This fitting joins a landing leg to the underside of a drone's centre plate. Make 800 a year.

Take as datum the point where the leg's axis meets the plate's underside, with y pointing outward.
- The leg is a 25 mm tube that leans outward by 21.5°. Its upper end stops 9 mm down the axis from the datum.
- The plate is 5 mm thick and ends 13.5 mm outside the datum. Four M3 x 12 screws come down through it at x = ±17.5 mm, y = -8 and +7 mm.
- In a hard landing the foot, 405 mm down the leg, is pushed straight up with 315 N.
- A bent leg must come out with a hexagon key while the fitting stays on the plate.
- It meets rain, mud and spray chemicals.

The foot lies 405 × sin 21.5° = 148 mm outside the datum, so the fitting must pass 47 N m into the plate. It tips about the plate's edge, 21.5 mm from the inner screws. The push has a lever of 135 mm about that edge, which puts 315 × 135 / (2 × 21.5), or about 1 kN, on each of them. An M3 stainless screw bears that.

I mill it in one piece from 6061-T6 and anodise it. The top is cut at 21.5° to lie flat on the plate. The inner tapped holes are 10 mm deep. The outer pair runs right through, because the flange is thinner there.

The leg sits 27 mm deep in a 25.1 mm bore with a floor as its stop. The wall round it is 2 mm, thin enough to close on the tube. A 1.2 mm saw slit runs up about 20 mm from the mouth, and one M3 screw through a 13 mm long lug pinches it. Loosening that screw frees the leg.

The model, in CadQuery:

```python
"""Leg socket. The origin is the datum, but z runs up along the leg and y is square to it; the plate's underside is the tilted plane "top"."""

import math
import cadquery as cq

CUTTER_R = 3.3                  # inside corners of milled pieces
M3_CLEAR = 3.4
LEG_LEAN = 21.5
LEG_SEAT = 25.1
FITTING_D = 29
SIN, COS = math.sin(math.radians(LEG_LEAN)), math.cos(math.radians(LEG_LEAN))
SLIT, SLIT_SAW, LUG_W, LUG_OUT, PINCH_R = 1.2, 50, 10, 22, 18.6
SOCKET_L, SOCKET_FLOOR, SOCKET_FLANGE, SOCKET_W, SOCKET_IN, SOCKET_LUG = 36, 9, 10.5, 42, 16, 13
SOCKET_SCREWS, SOCKET_TAP = [(x, y) for x in (-17.5, 17.5) for y in (-8, 7)], 8.5


def pinch_ring(lug_w, z, height):
    """The outline of a leg fitting: a ring with a lug for its pinch screw."""
    plane = cq.Workplane("XY", origin=(0, 0, z))
    lug = plane.moveTo(0, LUG_OUT / 2).rect(lug_w, LUG_OUT).extrude(height)
    return (
        plane.circle(FITTING_D / 2).extrude(height)
        .union(lug)
        .edges("|Z").filter(lambda e: 1 < e.Center().y < LUG_OUT - 1).fillet(CUTTER_R)
        .edges("|Z and >Y").fillet(1.5)
    )


def saw_slit(plane, start, end):
    """What a slitting saw takes out between two places of its centre."""
    angle = math.degrees(math.atan2(end[1] - start[1], end[0] - start[0]))
    return (
        cq.Workplane(plane)
        .center((start[0] + end[0]) / 2, (start[1] + end[1]) / 2)
        .slot2D(math.dist(start, end) + SLIT_SAW, SLIT_SAW, angle)
        .extrude(SLIT / 2, both=True)
    )


SAW_R = LEG_SEAT / 2 - 4 + SLIT_SAW / 2     # the saw's centre, from the leg's axis
SOCKET_SAW_Z = 7 - SOCKET_L

top = cq.Plane(origin=(0, 0, 0), xDir=(1, 0, 0), normal=(0, SIN, COS))

socket = (
    cq.Workplane("XY", origin=(0, (FITTING_D / 2 + 0.5 - SOCKET_IN) / 2, -SOCKET_FLANGE))
    .rect(SOCKET_W, FITTING_D / 2 + 0.5 + SOCKET_IN)
    .extrude(20)
    .edges("|Z").fillet(3)
    .cut(cq.Workplane(top).rect(100, 100).extrude(50))
)
socket = socket.union(
    cq.Workplane("XY", origin=(0, 0, -SOCKET_L)).circle(FITTING_D / 2).extrude(SOCKET_L - SOCKET_FLANGE)
)
socket = socket.union(pinch_ring(LUG_W, -SOCKET_L, SOCKET_LUG))

bore = (
    cq.Workplane("XZ")
    .polyline([
        (0, -SOCKET_FLOOR),
        (0, -SOCKET_L),
        (LEG_SEAT / 2 + 0.4, -SOCKET_L),
        (LEG_SEAT / 2, 0.4 - SOCKET_L),
        (LEG_SEAT / 2, -SOCKET_FLOOR),
    ])
    .close()
    .revolve(360, (0, 0, 0), (0, 1, 0))
)
socket = socket.cut(bore)
socket = socket.cut(saw_slit("YZ", (SAW_R, -SOCKET_L - 20), (SAW_R, SOCKET_SAW_Z)))

z = SOCKET_LUG / 2 - SOCKET_L
pinch = cq.Workplane("YZ", origin=(0, PINCH_R, z))
socket = socket.cut(pinch.circle(M3_CLEAR / 2).extrude(9)).cut(pinch.circle(1.5).extrude(-9))

for x, y in SOCKET_SCREWS:      # the outer pair runs through
    depth = 14 if y > 0 else SOCKET_TAP + 1.5
    socket = socket.cut(cq.Workplane(top).center(x, y).circle(1.5).extrude(-depth))

result = socket
```
